Twenty a year of a small spacer that is also the core of a stop pad.

A robot's climbing arms turn a lever, and at each end of its travel the lever strikes a polyurethane pad. The pad is a sleeve, 30 mm outside and 36 mm long, glued round your part. It needs at least 7 mm of wall to cushion the blow.

Your part stands between two parallel plates, 4 mm thick, whose inner faces must be held 38.4 mm apart. The lever turns between them: it is 36 mm wide, with a 1 mm bearing flange and 0.2 mm of play at each side. An M6 bolt passes through both plates and your part, by 6.2 mm holes, and clamps the stack. Datum: the bolt's axis.

The lever presses the pad squarely across the bolt's axis with 2.5 kN at worst, spread over the pad's length. Water and dirt reach it.

It has to keep the plates apart under the bolt's clamp and carry the blow as a short beam.

A tube 14 mm outside leaves 8 mm of pad. The bore is 6.2 mm to match the plates. With 2.5 kN spread over the pad's 36 mm, in the middle of the 38.4 mm span, the moment is 1,250 × (38.4 / 2 − 36 / 4) = 12.75 N m. The section modulus is 259 mm³, so the stress is 49 MPa, about a tenth of what 7075-T6 stands. The bolt therefore isn't bent: it clamps, and takes at most 1.25 kN in shear at each plate.

The end faces have 105 mm² each inside their chamfers. A bolt clamping with 9 kN presses them with 86 MPa, also harmless.

It is turned from bar and faced to 38.4 mm, the one length that matters: it leaves the lever free between the plates. Edges are broken 0.3 mm. It stays bare where the pad doesn't cover it, and how 7075 stands the wet there is to be tested.

The model, in FreeCAD:

```python
"""Stop bush."""

import FreeCAD as App
import Part
from FreeCAD import Vector

END_PLAY = 0.2
STOP_BUSH_D = 14
LEVER_T = 36
BUSH_FLANGE = 1
STOP_L = LEVER_T + 2 * (BUSH_FLANGE + END_PLAY)


def sleeve(outside, bore, length):
    """Turned sleeve from z = 0; all projecting corners are chamfered."""
    body = Part.makeCylinder(outside / 2, length).cut(Part.makeCylinder(bore / 2, length))
    rims = [e for e in body.Edges if isinstance(e.Curve, Part.Circle)]
    return body.makeChamfer(0.3, rims)


result = sleeve(STOP_BUSH_D, 6.2, STOP_L)
Part.show(result)
```
